- A centrifuge rotor has twelve holes for standard microtubes; this piece makes one of them take a single 0.2 mL PCR tube. Yearly need: 120,000.
- PCR tube: 6.0 mm body, nearly straight for 9 mm below its rim, then a cone of 17 degrees included angle, 11 mm long. Standard hole 6.2 mm. Its wall is thin and must not bulge.
- Rotor hole: 11.1 mm, leaning 45 degrees, with a flat seat Ø13.6 (the datum) and 41 mm free below it. A microtube's rim is 13 mm, its body 10.8 mm.
- At 10,000 rpm a full tube, 0.4 g at 40 mm radius, pulls outward with about 18 N.
- Inserted loose by hand; washed in mild detergent.

A PCR tube's thin cone is its weak place, so the sleeve supports it there. Under the 6.2 mm mouth the bore narrows to 6.0 mm at 8 mm below the seat, then follows the tube's 17 degree cone for 11 mm down to an open end of about 2.7 mm. The cone backs the wall while the liquid presses on it.

Polypropylene, injection moulded, suits the washing and the number needed. The outside is that of a microtube: a 13 mm rim, 1.2 mm thick, over a 10.8 mm body. Toward the tip the outside narrows as well, which keeps the wall between 2.3 and 2.8 mm around the cone and avoids a thick lump that would sink.

The bore only narrows downward, so a plain core drawn out at the top forms it, with the parting line on top of the rim. A 0.5 mm chamfer leads the tube in.

The model, in OpenSCAD:

```openscad
// Small adapter.

$fn = 96;

STRIP_HOLE = 6.2;
LEAD_IN = 0.5;
ADAPTER_D = 10.8;
ADAPTER_L = 19;
RIM_D = 13;
RIM_T = 1.2;
PCR_CONE = 17;
PCR_CONE_L = 11;

// A sleeve that hangs by its rim in the rotor like a microtube; tip runs from the outside round to the bore.
module adapter(bore, tip) {
    rotate_extrude()
        polygon(concat([
            [bore / 2, RIM_T - LEAD_IN],
            [bore / 2 + LEAD_IN, RIM_T],
            [RIM_D / 2, RIM_T],
            [RIM_D / 2, 0],
            [ADAPTER_D / 2, 0]
        ], tip));
}

// For a 0.2 mL tube, whose cone bears in it.
module small_adapter() {
    shoulder = STRIP_HOLE / 2 - 0.1;
    knee = PCR_CONE_L - ADAPTER_L;
    tip = shoulder - PCR_CONE_L * tan(PCR_CONE / 2);
    adapter(STRIP_HOLE, [
        [ADAPTER_D / 2 - 0.1, knee - 3],
        [tip + 2.3, -ADAPTER_L],
        [tip, -ADAPTER_L],
        [shoulder, knee]
    ]);
}

small_adapter();
```
